This piece joins a powder tank to the valve below it, on a drone. Heights are from the lower face of the tank's neck.

- Neck: M30 x 1.5 inside, from 4 to 21 mm up. Below the thread is a 32.4 mm counterbore for an O-ring 27 x 3. The neck is 42 mm across at its face.
- Valve: G1/2 inside, 10.5 mm deep, with a 12 mm bore. Its top face hangs 20 mm below the neck.
- The valve must end up facing a set way, with its thread tight on sealant.
- Nitrogen with dry powder at 12 bar, 18 at most. Powder must not lodge above the valve.
- Dealers unscrew it from the neck for each refill.
- 200 a year.

Two threads and a spanner grip suggest hexagon bar: I turn both ends and leave 14 mm of the 38 mm hexagon between them. Brass C360 cuts clean threads and doesn't seize in a steel neck that is opened often. Nickel plating protects it from damp powder.

At the top, 12.5 mm of M30 thread gives eight turns. The O-ring sits on a 27.6 mm seat; the gap to the counterbore is 2.4 mm, so the 3 mm cord is squeezed by a fifth. The hexagon stops against the neck.

A dealer may unscrew the adapter from a tank still at 12 bar. With a plain thread the gas can leak only through the thread's play, and at the last turn about 850 N throws adapter and valve off. So the M30 thread has a vent: a slot milled along it, 4 mm wide and 2 mm deep, from its top end down to 5 mm above the hexagon, clear of the O-ring's seat. It leaves 1 mm of wall at the funnel's rim. Two turns free the O-ring and let the gas out, while six turns still hold. The dealer opens the tank with its neck up, so that the powder lies clear of the slot, and at the hiss waits until it ends.

Below, the valve isn't tightened against a stop. There are 6 mm between hexagon and valve, but the adapter's lower end stands only 0.5 mm off the floor of the valve's thread, about a quarter turn. So the valve is screwed on until it faces its way for the last time before that end touches, at most one turn short of the floor, and the sealant makes the joint.

The bore is 12 mm like the valve's, and opens upward into a 24 mm funnel, which leaves only a narrow rim and the vent slot where powder could settle. Dealers brush the slot out at each refill.

CAD program (CadQuery, mm):

```python
"""Valve adapter. z = 0 is the middle of the tank, 126 mm above the lower face of its neck."""

from math import cos, radians

import cadquery as cq

G_HALF = 20.955
NECK_THREAD = 30
NECK_Z = -126
VALVE_TOP = -146
VALVE_BORE = 12
ADAPTER_HEX = 38
ADAPTER_H = 14
SEAL_GROOVE, SEAL_TOP, HALF_RELIEF, HALF_END = 27.6, NECK_Z + 4.5, 18.2, VALVE_TOP + 3
VENT_W, VENT_DEPTH, VENT_END, VENT_TOP = 4, 2, NECK_Z + 5, NECK_Z + 18  # a slot along the neck thread lets the gas out while six turns still hold
ADAPTER_OUTLINE = [(VALVE_BORE / 2, VALVE_TOP - 10), (9.3, VALVE_TOP - 10), (G_HALF / 2, VALVE_TOP - 8.8), (G_HALF / 2, HALF_END), (HALF_RELIEF / 2, HALF_END),
                   (HALF_RELIEF / 2, NECK_Z - ADAPTER_H), (19.5, NECK_Z - ADAPTER_H), (21.5, NECK_Z - ADAPTER_H + 1.2), (21.5, NECK_Z), (SEAL_GROOVE / 2, NECK_Z), (SEAL_GROOVE / 2, SEAL_TOP),
                   (NECK_THREAD / 2, SEAL_TOP), (NECK_THREAD / 2, NECK_Z + 17), (14, NECK_Z + 18), (12, NECK_Z + 18), (VALVE_BORE / 2, NECK_Z + 6)]


def turned(outline):
    """Revolves a closed outline of (radius, length) points."""
    return cq.Workplane("XZ").polyline(outline).close().revolve(360, (0, 0), (0, 1))


def hexagon(flats, start, end):
    return cq.Workplane("XY").workplane(offset=start).polygon(6, flats / cos(radians(30))).extrude(end - start)


def make_valve_adapter():
    vent = (
        cq.Workplane("YZ")
        .workplane(offset=NECK_THREAD / 2 - VENT_DEPTH)
        .center(0, VENT_TOP)
        .slot2D(2 * (VENT_TOP - VENT_END), VENT_W, 90)
        .extrude(2 * VENT_DEPTH)
    )
    return (
        turned(ADAPTER_OUTLINE)
        .intersect(hexagon(ADAPTER_HEX, VALVE_TOP - 20, NECK_Z + 20))
        .cut(vent)
    )


result = make_valve_adapter()
```
